Water enters a cleaning robot through a swivelling lance, and this is the fixed post on which the lance's body turns. Heights are from the top of the 4 mm pedestal wall that holds it, in a 20.5 mm hole. Two bearings of 15 × 32 × 9 mm begin at 21 and 40 mm. Above them the body has a 12 mm sealing bore from 52.5 mm up, and the lance's port opens into it at 61.7 mm. Below, a G1/4 valve hangs with its top at −10.5 mm and must carry no load. The hose hangs with 25 N, 671 mm from the axis, and pulls 50 N sideways at 68 mm. Water is at up to 6 bar, and 300 pieces are needed a year.

At the bearing shoulder the hose bends the post with 25 × 0.671 + 50 × 0.047 = 19 N m. The post is also the water pipe, so I turn it from stainless 303 with a 6 mm bore right through. A 15 mm journal with that bore has 323 mm³ of section modulus, which gives 59 MPa.

An M20 × 1.5 thread passes through the pedestal's wall, and a thin nut on each side clamps it there. The load ends in the wall, and the valve on the G1/4 thread below carries none. Flats 17 mm across, above the thread, hold the stem while the nuts are tightened.

An 18.5 mm shoulder sets the lower bearing, and a circlip groove above the upper one keeps both on. The 11.8 mm tip has two O-ring grooves, with 1.8 mm of wall left under them, and ends at 61 mm, just below the port.

The part in build123d (millimetres):

```python
"""Swivel stem, upright along z. Here z is measured from the glass under the robot: the top of the pedestal's wall is at z = 184."""

import math
from build123d import *

PLATE_Z = (16, 105)
BAR_T = 15
BAR_Z = PLATE_Z[1] + BAR_T
PEDESTAL = (80, 44, 60)
PEDESTAL_T = 4
PEDESTAL_TOP = BAR_Z + PEDESTAL_T + PEDESTAL[2]
G14 = (13.16, 1.337)
M20 = (20, 1.5)
NECK_AF = 17
NECK_Z = (192, 199)
STEM_THREAD = 10
STEM_NUT = (27, 6)
SWIVEL_BEARING, SWIVEL_SEATS, STEM_SHOULDER = (15, 32, 9), (205, 224), 18.5  # 6002
STEM_STEP = 235.5
STEM_D = 12
STEM_TOP = 245
STEM_BORE = 6
O_RINGS = (239, 242.5)
VALVE_TOP = PEDESTAL_TOP - PEDESTAL_T - STEM_NUT[1] - 0.5
ON_SHAFT = 0.012
LEAD_IN = 0.5  # chamfer on shafts, seats and bores
SIDES = (-1, 1)


def outline(corners):
    """A face through corners (x, y) or (x, y, radius)."""
    with BuildSketch(mode=Mode.PRIVATE) as shape:
        Polygon(*[c[:2] for c in corners], align=None)
        for x, y, *radius in corners:
            if radius and radius[0]:
                fillet(shape.vertices().sort_by_distance((x, y, 0))[0], radius[0])
    face = shape.face()
    return face if face.normal_at().Z > 0 else -face


def turned(profile):
    """A solid of revolution about z through corners (r, z)."""
    with BuildPart(mode=Mode.PRIVATE) as solid:
        with BuildSketch(Plane.XZ):
            add(outline(profile))
        revolve(axis=Axis.Z)
    return solid.part


def steps(z, *sections, lead=LEAD_IN):
    """Corners (r, z) of a stepped shaft or bore from z on: each section is a diameter and where it ends. Outside corners get a lead-in."""
    corners, radii = [], [0, *(d / 2 for d, _ in sections), 0]
    for before, (d, end), after in zip(radii, sections, radii[2:]):
        r, way = d / 2, math.copysign(1, end - z)
        corners += [(r - lead, z), (r, z + way * lead)] if lead and r - before > lead else [(r, z)]
        corners += [(r, end - way * lead), (r - lead, end)] if lead and r - after > lead else [(r, end)]
        z = end
    return corners


def shaft(z, *sections, lead=LEAD_IN):
    return turned([(0, z), *steps(z, *sections, lead=lead), (0, sections[-1][1])])


CLIP_15 = (14.3, 1, 2.2)


def groove(d, z, width, beyond):
    """The room of a groove from diameter d to diameter beyond."""
    return turned([(d / 2, z), (beyond / 2, z), (beyond / 2, z + width), (d / 2, z + width)])


STEM_LOW, STEM_CLIP_Z = VALVE_TOP - STEM_THREAD, SWIVEL_SEATS[1] + SWIVEL_BEARING[2]
STEM_STEPS = ((G14[0], VALVE_TOP), (M20[0], NECK_Z[1]), (STEM_SHOULDER, SWIVEL_SEATS[0]), (SWIVEL_BEARING[0] + ON_SHAFT, STEM_STEP), (STEM_D - 0.2, STEM_TOP))
STEM_GROOVES = ((11, VALVE_TOP - 2.5, 2.5), (CLIP_15[0], STEM_CLIP_Z, 1.3), *((STEM_D - 2.4, z - 1, 2) for z in O_RINGS))  # thread relief, circlip, O-rings

with BuildPart() as stem:
    add(shaft(STEM_LOW, *STEM_STEPS))
    for d, z, width in STEM_GROOVES:
        add(groove(d, z, width, SWIVEL_BEARING[0] + 1), mode=Mode.SUBTRACT)
    with Locations((0, 0, STEM_TOP)):
        Hole(STEM_BORE / 2)
    with Locations(*[(0, way * NECK_AF, sum(NECK_Z) / 2) for way in SIDES]):  # spanner flats
        Box(M20[0], NECK_AF, NECK_Z[1] - NECK_Z[0], mode=Mode.SUBTRACT)

result = stem.part
```
